This part closes the drive end of a servo motor, bolts it to the machine and carries the front bearing and seal. Distances run rearward from the mounting face; angles start at the horizontal.
- Machine: 180 j6 pilot, 4 high; four 14 mm holes on a 215 circle at 45°; flange within 230 square.
- Housing: face at 20, bore 162 H7 x 8.5 deep; four M5 threads at radius 96.5, from 55°; a 4 mm dowel at radius 90, 35°, standing out 4.
- Bearing 85 x 19 from 17 to 36; seal 55 x 7 from 3.5 to 10.5 on a 42 mm shaft.
- A retaining ring at 34.5 has three M4 threads on a 105 circle, from 30°, and needs a 4 mm dowel at 90°. Its screws enter from the front.
- Loads: 1,942 N radial at the bearing, 300 N axial, 111 N m.
- About 100 °C; dust and splashes in front.
- 400 a year.

Bearing seat, seal seat, pilot and housing spigot must share one axis, so this is a turned part. It is cut from 6061-T6, and the pilot is finish-turned true to the bearing seat, since aluminium clogs a grinding wheel.

The bearing sits in a 120 mm hub, which leaves 17.5 mm of wall round it. The seat is 17.3 mm long, so the 19 mm bearing stands 1.7 mm proud for the retaining ring to clamp. Hot aluminium loosens round steel; a groove for an O-ring in the seat stops the outer ring from creeping.

The M5 heads sink 5.5 mm into the mounting face, and their 10 mm counterbores clear the pilot by 1.5 mm. The M4 screws open into the sealed space, so their counterbores have room for a bonded seal under each head. The spigot carries a 2 mm O-ring. A groove between hub and spigot removes weight and leaves at least 11 mm of floor.

CAD program (build123d, mm):

```python
"""Front flange."""

from math import cos, radians, sin, tan
from build123d import *

CLEAR = {3: 3.4, 4: 4.5, 5: 5.5, 6: 6.6}
COUNTERBORE = {4: 8, 5: 10, 6: 11}
DRILL_POINT = 140
LEAD_IN, EDGE_BREAK = 0.5, 0.4
HOUSING_Z = 20
REGISTER_D = 162
SPIGOT_D, SPIGOT_L, SPIGOT_BORE = REGISTER_D - 0.06, 8, 148
GLAND_D, GLAND_W, GLAND_AT = 158.8, 2.8, 4  # O-ring groove in the spigot
REAR_SCREW_R = 90
DOWEL_L = 12
DOWEL_SEAT = 8
DOWEL_HOLE = 3.98
DOWEL_ROOM = 4.2
FRONT_DOWEL_ANGLE = 35
FLANGE_W, FLANGE_T, FLANGE_CORNER_D, FLANGE_EDGE_R = 205, HOUSING_Z, 265, 5
PILOT_D, PILOT_H, MOUNT_PCD, MOUNT_HOLE = 180, 4, 215, 14
RECESS_D, RECESS_Z, BOSS_D, BOSS_Z, SHAFT_HOLE = 140, 3, 85, 1.5, 43
FLANGE_SCREW_R = 96.5
FLANGE_SCREW_ANGLE = 55
FLANGE_SCREW_Z = 5.5
RETAINER_PCD, RETAINER_SCREW_ANGLE = 105, 30
RETAINER_SCREW_Z = 7.2
SEALING_T = 1
SEALING_SEAT_Z = RETAINER_SCREW_Z + SEALING_T
HUB_D, RELIEF_Z = 120, 14
SEAL_D = 55
SEAL_W = 7
SEAL_Z = 3.5
FRONT_OD = 85
FRONT_W = 19
FRONT_Z = 17
FRONT_MIDDLE_Z = FRONT_Z + FRONT_W / 2
CREEP_GLAND = 1.6  # depth of the groove in the bearing seat: an O-ring keeps the outer ring from creeping when the aluminium is hot
FRONT_SHOULDER_D, CLAMP_GAP = 78, 0.2
RETAINER_SEAT_L = 1.5
RETAINER_Z, RETAINER_DOWEL_ANGLE = FRONT_Z + FRONT_W - RETAINER_SEAT_L, 90
HUB_Z = RETAINER_Z - CLAMP_GAP


def polar(radius, angle):
    return (radius * cos(radians(angle)), radius * sin(radians(angle)))


def bolt_circle(radius, count, first):
    return [polar(radius, first + k * 360 / count) for k in range(count)]


def chamfered(corners):
    """Turned corners (diameter, z); one with a third size becomes a chamfer of that size."""
    points = []
    for before, (d, z, *size), after in zip(corners[-1:] + corners, corners, corners[1:] + corners[:1]):
        for other in (before, after) if size else ():
            way = Vector((other[0] - d) / 2, other[1] - z).normalized() * size[0]
            points.append((d + 2 * way.X, z + way.Y))
        if not size:
            points.append((d, z))
    return points


def half_section(corners):
    with BuildSketch(Plane.XZ) as section:
        with BuildLine():
            Polyline([(d / 2, z) for d, z in chamfered(corners)], close=True)
        make_face()
    return section.sketch


def drill_point(d):
    return d / 2 / tan(radians(DRILL_POINT / 2))


def drilled(d, depth):
    """What a drill takes out below z = 0."""
    with BuildPart() as hole:
        revolve(half_section([(0, 0), (d, 0), (d, -depth), (0, -depth - drill_point(d))]))
    return hole.part


def spigot(face, way):
    """A spigot with its O-ring groove, from the joint face to its tip."""
    near, far = face + way * (GLAND_AT - GLAND_W / 2), face + way * (GLAND_AT + GLAND_W / 2)
    return [(SPIGOT_D, face), (SPIGOT_D, near), (GLAND_D, near), (GLAND_D, far), (SPIGOT_D, far), (SPIGOT_D, face + way * SPIGOT_L, LEAD_IN)]


FLIP = Rot(180, 0, 0)
MOUNT_HOLES = bolt_circle(MOUNT_PCD / 2, 4, 45)
FLANGE_SCREWS = bolt_circle(FLANGE_SCREW_R, 4, FLANGE_SCREW_ANGLE)
RETAINER_SCREWS = bolt_circle(RETAINER_PCD / 2, 3, RETAINER_SCREW_ANGLE)
FRONT_DOWEL = polar(REAR_SCREW_R, FRONT_DOWEL_ANGLE)
RETAINER_DOWEL = polar(RETAINER_PCD / 2, RETAINER_DOWEL_ANGLE)
DOWEL_ROOM_L = DOWEL_L - DOWEL_SEAT + 1
FLANGE_BORE = [(FRONT_OD, HUB_Z, LEAD_IN), (FRONT_OD, FRONT_Z), (FRONT_SHOULDER_D, FRONT_Z), (FRONT_SHOULDER_D, SEAL_Z + SEAL_W),
               (SEAL_D, SEAL_Z + SEAL_W, LEAD_IN), (SEAL_D, SEAL_Z), (SHAFT_HOLE, SEAL_Z)]


def flange_outline():
    with BuildSketch() as outline:
        Rectangle(FLANGE_W, FLANGE_W)
        Circle(FLANGE_CORNER_D / 2, mode=Mode.INTERSECT)
        fillet(outline.vertices(), FLANGE_EDGE_R)
    return outline.sketch


with BuildPart() as flange:
    extrude(flange_outline(), FLANGE_T)
    chamfer(flange.edges().filter_by(Plane.XY), EDGE_BREAK)
    revolve(half_section([(0, 0), (PILOT_D, 0), (PILOT_D, -PILOT_H, LEAD_IN), (0, -PILOT_H)]))
    revolve(half_section([(0, FLANGE_T), *spigot(FLANGE_T, 1), (HUB_D, FLANGE_T + SPIGOT_L), (HUB_D, HUB_Z, LEAD_IN), (0, HUB_Z)]))
    # bearing and seal seats, and the recess round the front boss
    revolve(half_section([(0, HUB_Z + 1), (HUB_D, HUB_Z), *FLANGE_BORE, (SHAFT_HOLE, BOSS_Z), (BOSS_D, BOSS_Z), (BOSS_D, RECESS_Z), (RECESS_D, RECESS_Z),
                          (RECESS_D, -PILOT_H, LEAD_IN), (PILOT_D, -PILOT_H), (0, -PILOT_H - 1)]), mode=Mode.SUBTRACT)
    with BuildSketch(Plane.XY.offset(RELIEF_Z)):  # lightening groove
        Circle(SPIGOT_BORE / 2)
        Circle(HUB_D / 2, mode=Mode.SUBTRACT)
    extrude(amount=FLANGE_T, mode=Mode.SUBTRACT)
    with Locations(*MOUNT_HOLES):
        Hole(MOUNT_HOLE / 2)
    with Locations(*FLANGE_SCREWS), Locations(FLIP):
        CounterBoreHole(CLEAR[5] / 2, COUNTERBORE[5] / 2, FLANGE_SCREW_Z)
    with Locations(*RETAINER_SCREWS), Locations(FLIP):
        CounterBoreHole(CLEAR[4] / 2, COUNTERBORE[4] / 2, SEALING_SEAT_Z)
    with Locations((0, 0, FRONT_MIDDLE_Z)):
        Cylinder(FRONT_OD / 2 + CREEP_GLAND, GLAND_W, mode=Mode.SUBTRACT)
    with Locations((*RETAINER_DOWEL, HUB_Z)):
        add(drilled(DOWEL_HOLE, DOWEL_SEAT), mode=Mode.SUBTRACT)
    with Locations((*FRONT_DOWEL, FLANGE_T)):
        add(drilled(DOWEL_ROOM, DOWEL_ROOM_L), mode=Mode.SUBTRACT)

result = flange.part
```
